Job: to throw the light of a halogen ring lamp down on a 90 mm sample pan in a moisture analyzer. Datum: the pan's axis at the part's roof, y rearward, depths downward.
- The lamp's ring is 90 mm across, of 10 mm tube, 14 deep. Its two ceramic ends, 11 across, lie at x ±13 from y 56 to 70 and must reach the outside.
- An M6 temperature probe enters from behind at x 0, 19 deep.
- The roof hangs by M3 screws at x ±54, y ±36. Lamp clips are screwed through it at x 0, y −40 and 51.
- The user watches the sample through a front window 82 wide and 29 high, centred 17.5 deep.
- Vapour must escape upward.
- Room: 132 wide, forward to y −65, 40 deep.
- The tube runs at 500 °C. Splashes are wiped off.
- 3,000 a year, without multi-stage press tools.

A spun dish would need its own tool and would still have to be pierced for lamp, probe and window. I fold a box from one laser-cut blank instead, 124 × 118 × 34 mm, of 0.6 mm stainless. Polished, it reflects well enough; it keeps its shine under a cloth, and doesn't soften 8 mm from the tube.

The length puts the back wall 59 mm behind the axis, where the lamp's ceramic ends pass through it. Their holes are 12.5 mm, 0.75 clear all round; the probe's is 6.4. The front wall has an opening of 82 × 25 mm, which leaves a strip of 4.5 mm above and below to hold the wall together.

A 34 mm hole in the roof, inside the lamp's ring, lets vapour out. Six 3.4 mm holes take the M3 screws. The walls stop short of each other at the corners, so that all four can be folded up.

The part in FreeCAD (millimetres):

```python
"""Reflector, drawn open side up: the roof's outer face lies at z 0, and z is the depth below it once the part is turned over for use."""

import FreeCAD as App
import Part
from FreeCAD import Vector

CLEAR_D = 3.4
PAN_Y = 172
WINDOW = (82, 29)
SHEET, BEND = 0.6, 0.6
REFLECTOR, CEILING_Z, FLUE_D = (124, 118, 34), 163, 34
LAMP_Z = 149
RING_R = 40
TUBE_D = 10
LEG_X = 13
PROBE_Z = 144
NECK_CLIP_Y = 51
HANGERS, CLIP_SPOTS = [(x, PAN_Y + y) for y in (-36, 36) for x in (-54, 54)], [(0, PAN_Y - RING_R), (0, PAN_Y + NECK_CLIP_Y)]


def trough(span, run, bottom, top, radius):
    """A block along y with its two long bottom edges rounded."""
    block = Part.makeBox(span, run, top - bottom, Vector(-span / 2, -run / 2, bottom))
    edges = [e for e in block.Edges
             if abs(e.CenterOfMass.y) < 1e-6 and abs(e.CenterOfMass.z - bottom) < 1e-6]
    return block.makeFillet(radius, edges)


def tray(width, length, height):
    """A sheet with four walls folded up."""
    edge = BEND + SHEET
    channels = []
    for span, run in ((width, length), (length, width)):
        outer = trough(span, run - 2 * edge, 0, height, edge)
        inner = trough(span - 2 * SHEET, run - 2 * edge, SHEET, height, BEND)
        channels.append(outer.cut(inner))
    along_y, along_x = channels
    along_x = along_x.rotated(Vector(0, 0, 0), Vector(0, 0, 1), 90)
    return along_y.fuse(along_x).removeSplitter()


REFLECTOR_HOLES = [(x, y - PAN_Y, CLEAR_D) for x, y in HANGERS + CLIP_SPOTS] + [(0, 0, FLUE_D)]
BACK_HOLES = [(x, CEILING_Z - LAMP_Z, TUBE_D + 2.5) for x in (-LEG_X, LEG_X)] + [(0, CEILING_Z - PROBE_Z, 6.4)]
SIGHT, SIGHT_Z = (WINDOW[0], 25), 17

cutters = [Part.makeCylinder(d / 2, SHEET, Vector(x, y, 0)) for x, y, d in REFLECTOR_HOLES]
cutters += [Part.makeCylinder(d / 2, SHEET, Vector(x, REFLECTOR[1] / 2, z), Vector(0, -1, 0))
            for x, z, d in BACK_HOLES]

front = -REFLECTOR[1] / 2
sight = Part.makeBox(SIGHT[0], SHEET, SIGHT[1], Vector(-SIGHT[0] / 2, front, SIGHT_Z - SIGHT[1] / 2))
corners = [e for e in sight.Edges if abs(e.CenterOfMass.y - (front + SHEET / 2)) < 1e-6]
cutters.append(sight.makeFillet(2, corners))

result = tray(*REFLECTOR).cut(cutters)
Part.show(result)
```
